- Fixed axle for an idler gear between a motor pinion and a centre gear, in a robot's turning drive.
- Heights from the top of the post that the gear's bearings stand on.
- Post: Ø16 reamed hole, 18 mm deep.
- Bearings: two 6004 (bore 20, width 12) with a 2 mm spacer, from 0 to 26.
- Housing above: Ø22 bore from 30 to 68, with an M6 thread in its side at 57. A motor flange partly covers it at 68.
- Both bores share an axis 0.2 mm beside the gear's nominal centre, square to the line between the gears.
- The fitter must set the tooth play at the centre gear by at least 0.1 mm each way, and be able to draw the axle out. The play at the pinion is set afterwards by shifting the motor, which has 0.2 mm each way.
- Load: 3.2 kN across the bearings at peak.
- Oil below, dry above. Yearly need: 1,500.

Tooth play has to be adjustable while both bores stay fixed, so the axle itself is eccentric. The bearing journal, Ø19.97, is ground 0.2 mm off the axis of foot and head. A quarter turn either way moves the gear by 0.2 mm, which changes the play by 2 × tan 20° × 0.2 = 0.15 mm.

The foot is Ø15.97 and the head Ø21.97, so the axle turns by hand. The head's shoulder rests on the upper bearing and keeps the pair on the post. A screwdriver slot in the top turns it, a set screw on the plain head locks it, and an M8 thread takes a puller. The top ends 0.5 mm below the motor's face. An O-ring groove near the top keeps the oil down. The set screw's thread opens below it, so this screw goes in with thread locker, which seals it.

Bending is at most 3,200 × 30 / 4 / 785 = 31 MPa on the journal. Tempered 42CrMo4 bar carries that easily and gives a hard-wearing ground seat.

The part in CadQuery (millimetres):

```python
"""Idler axle. The top of the post is at z = 280, and the bores' common axis is Z."""

import math
import cadquery as cq

DRILL_POINT = 118
SLIP = 0.03  # play of a seat that is slid or turned by hand
LEAD_IN = 0.5

MOTOR_1_Z = 348
GEARS_1_Z = 282
AXLE_THROW, AXLE_FOOT_D, AXLE_HEAD_D = 0.2, 16, 22  # the idler's journal is eccentric
AXLE_TOP = MOTOR_1_Z - 0.5
AXLE_JOURNAL, AXLE_GROOVE, AXLE_SLOT = (20 - SLIP, GEARS_1_Z - 1, GEARS_1_Z + 24), (19.6, 342, 2), (3, 2)  # the groove takes an O-ring 19 x 1.5, the slot a screwdriver
THREAD_D, THREAD_PITCH, THREAD_DEPTH = 8, 1.25, 14  # puller thread, drawn at its major diameter
TAP_DRILL_D = 6.8

(journal_d, start, end), (width, depth) = AXLE_JOURNAL, AXLE_SLOT
groove_d, groove_start, groove_width = AXLE_GROOVE
foot = GEARS_1_Z - 16
foot_r, collar_r, head_r = (AXLE_FOOT_D - SLIP) / 2, 20.5 / 2, (AXLE_HEAD_D - SLIP) / 2

axle = (
    cq.Workplane("XZ")
    .polyline([
        (0, foot),
        (foot_r - LEAD_IN, foot),
        (foot_r, foot + LEAD_IN),
        (foot_r, start),
        (collar_r - LEAD_IN, start),
        (collar_r, start + LEAD_IN),
        (collar_r, end),
        (head_r, end),
        (head_r, AXLE_TOP - LEAD_IN),
        (head_r - LEAD_IN, AXLE_TOP),
        (0, AXLE_TOP),
    ])
    .close()
    .revolve(360, (0, 0), (0, 1))
)

groove = (
    cq.Workplane("XY", origin=(0, 0, groove_start))
    .circle(groove_d / 2 + 3)
    .circle(groove_d / 2)
    .extrude(groove_width)
)

# puller thread
drill_depth = THREAD_DEPTH + 2 * THREAD_PITCH
drill_tip = drill_depth + TAP_DRILL_D / 2 / math.tan(math.radians(DRILL_POINT / 2))
thread = (
    cq.Workplane("XZ", origin=(0, 0, AXLE_TOP))
    .polyline([
        (0, 0.5),
        (THREAD_D / 2, 0.5),
        (THREAD_D / 2, -THREAD_DEPTH),
        (TAP_DRILL_D / 2, -THREAD_DEPTH),
        (TAP_DRILL_D / 2, -drill_depth),
        (0, -drill_tip),
    ])
    .close()
    .revolve(360, (0, 0), (0, 1))
)

# eccentric journal
journal = (
    cq.Workplane("XY", origin=(0, -AXLE_THROW, start))
    .circle(AXLE_HEAD_D)
    .circle(journal_d / 2)
    .extrude(end - start)
)

# screwdriver slot
slot = (
    cq.Workplane("XY", origin=(0, 0, AXLE_TOP - depth))
    .rect(2 * AXLE_HEAD_D, width)
    .extrude(depth)
)

result = axle.cut(groove).cut(thread).cut(journal).cut(slot)
```
